What it does: the movable right thumb of a toy robot, posed by a child and helping to hold a 30 g accessory.

- It turns through 30° on a 2 mm steel pin between two ears of the hand, 8.25 mm apart.
- A rubber ring, 2 mm inside and 1.5 mm thick, sits on the pin against the rear ear. It must be squeezed enough to hold the thumb's pose.
- A flat stop on the hand stands 6.1 mm from the pin's axis on the palm side, from 4.4 mm below the axis to 5.6 mm above. Beside the rear ear the palm's wall stands 0.1 mm nearer and touches first. It must limit both ends of the travel.
- Below the ears, from 5 mm under the pin, the front is open.
- A child may pull it with 70 N.
- 60,000 a year.

Both stops come from the thumb's own outline. Beside the pin it has two flats, nearly 6 mm from the axis and about 26° apart, joined by an arc. One flat meets the hand's stop with the thumb closed, the other with it open, so no extra lug is needed. The small gap to the stop adds the rest of the 30°.

The thumb is 8 mm wide, which leaves 0.25 mm between the ears, and reaches about 27 mm below the pin. It is an ABS injection moulding, cored from the rear below the pin to walls of about 2 mm so that it doesn't sink there; the front skin is 1.5 mm. The head round the pin stays solid, up to 5 mm thick, which suits the load on the stops. It will sink, but mostly out of sight between the ears and the palm.

The pin's hole is 2.15 mm. At its rear end a 5.6 mm recess leaves the rubber ring 1.15 mm of room for its 1.5 mm thickness. That squeeze is the brake.

Two pads on the front, 1.6 mm high, suggest the thumb's joints. They start below the ear, so they pass it freely. With a flat core, each pad and the skin behind it would make 3.1 mm of solid plastic, which would sink in plain view. So the core goes 1.4 mm deeper behind each pad, 1.5 mm inside its outline; that leaves 1.7 mm.

The part in FreeCAD (millimetres):

```python
"""Right thumb."""

import math

import FreeCAD as App
import Part
from FreeCAD import Vector

PLAY = 0.15
TAPER = 2 * math.tan(math.radians(0.6))  # growth of a boss's diameter along its length
PIN_D = 2
THUMB = ((5.8, -4.5), (5.8, 1.55, 5.7), (3.6, 6.1, 1), (-3.5, 3.5, 3), (-3.5, -5), (-5, -9, 2), (-5, -18.5, 2), (1.5, -26.5, 2), (7, -27.5, 2), (9.5, -24, 2), (4.5, -17), (4, -8))
THUMB_PADS = (((-4, -9), (-1, -6.5), (3, -8.5), (3.5, -16), (-4, -17)), ((-3.5, -18.5), (3.5, -17.3), (8.3, -24), (6.5, -26.3), (2, -25.5)))
PIN_RING_GAP = 1.15
PIN_RING_SEAT_D = 5.6
THUMB_Y = (-8.2, -0.2)


def contour(outline, y, inset):
    """A closed wire through corners (x, z) or (x, z, radius), moved inward by inset."""
    points = [Vector(p[0], p[1], 0) for p in outline]
    sense = math.copysign(1, sum(a.cross(b).z for a, b in zip(points, points[1:] + points[:1])))
    corners = []
    for k, p in enumerate(points):
        come = (p - points[k - 1]).normalize()
        go = (points[(k + 1) % len(points)] - p).normalize()
        inward = Vector(0, 0, sense).cross(come + go) * (1 / (1 + come.dot(go)))
        bend = math.atan2(come.cross(go).z * sense, come.dot(go))
        p = p + inward * inset
        if len(outline[k]) < 3:
            corners.append([p])
            continue
        r = max(outline[k][2] - math.copysign(1, bend) * inset, 0.3)
        leg = r * math.tan(abs(bend) / 2)
        middle = p + (go - come).normalize() * (r / math.cos(bend / 2) - r)
        corners.append([p - come * leg, middle, p + go * leg])
    corners = [[Vector(p.x, y, p.y) for p in c] for c in corners]
    edges = []
    for c, after in zip(corners, corners[1:] + corners[:1]):
        if len(c) > 1:
            edges.append(Part.Arc(*c).toShape())
        edges.append(Part.makeLine(c[-1], after[0]))
    return Part.Wire(edges)


def planed(face):
    """A lofted flank between straight edges, as a true plane."""
    if any(isinstance(edge.Curve, Part.Circle) for edge in face.Edges):
        return face
    corners = [v.Point for v in face.OuterWire.OrderedVertexes]
    return Part.Face(Part.makePolygon(corners + corners[:1]))


def slab(outline, *levels):
    """The outline carried along Y through levels (place, inset)."""
    loft = Part.makeLoft([contour(outline, y, inset) for y, inset in levels], True, True)
    return Part.Solid(Part.Shell([planed(face) for face in loft.Faces]))


def prism(outline, start, end, draft=1, inset=0):
    """The outline extruded from start to end, narrowing by the draft."""
    slope = math.tan(math.radians(draft))
    return slab(outline, (start, inset), (end, inset + slope * abs(end - start)))


def post(tip, root, d):
    """A round boss or cored hole, d at its tip, with draft."""
    length = root - tip
    return Part.makeCone(d / 2, (d + TAPER * length) / 2, length, Vector(0, tip, 0), Vector(0, 1, 0))


def bore(start, end, d):
    return Part.makeCylinder(d / 2, end - start, Vector(0, start, 0), Vector(0, 1, 0))


def make_left_thumb():
    front, back = THUMB_Y
    piece = prism(THUMB, back, front, 0.6)
    pads = [slab(o, (front + 0.5, 0), (front - 0.3, 0.05), (front - 1.6, 1.1)) for o in THUMB_PADS]
    piece = piece.fuse(pads).removeSplitter()
    piece = piece.cut(prism(((-2, -4), (-3, -9.5), (-3, -18), (2.5, -24.7), (6, -25.3), (7, -24), (2.5, -17.7), (2.2, -8), (3, -4)), back + 1, front + 1.5))
    for o in THUMB_PADS:
        piece = piece.cut(prism(o, front + 2, front + 0.1, inset=1.5))  # the core goes deeper behind the pads, so that they don't sink
    piece = piece.cut(post(front - 0.5, 1, PIN_D + PLAY))
    piece = piece.cut(bore(-PIN_RING_GAP, 1, PIN_RING_SEAT_D))
    return piece.removeSplitter()


part = make_left_thumb()

result = part.mirror(Vector(0, 0, 0), Vector(1, 0, 0))
Part.show(result)
```
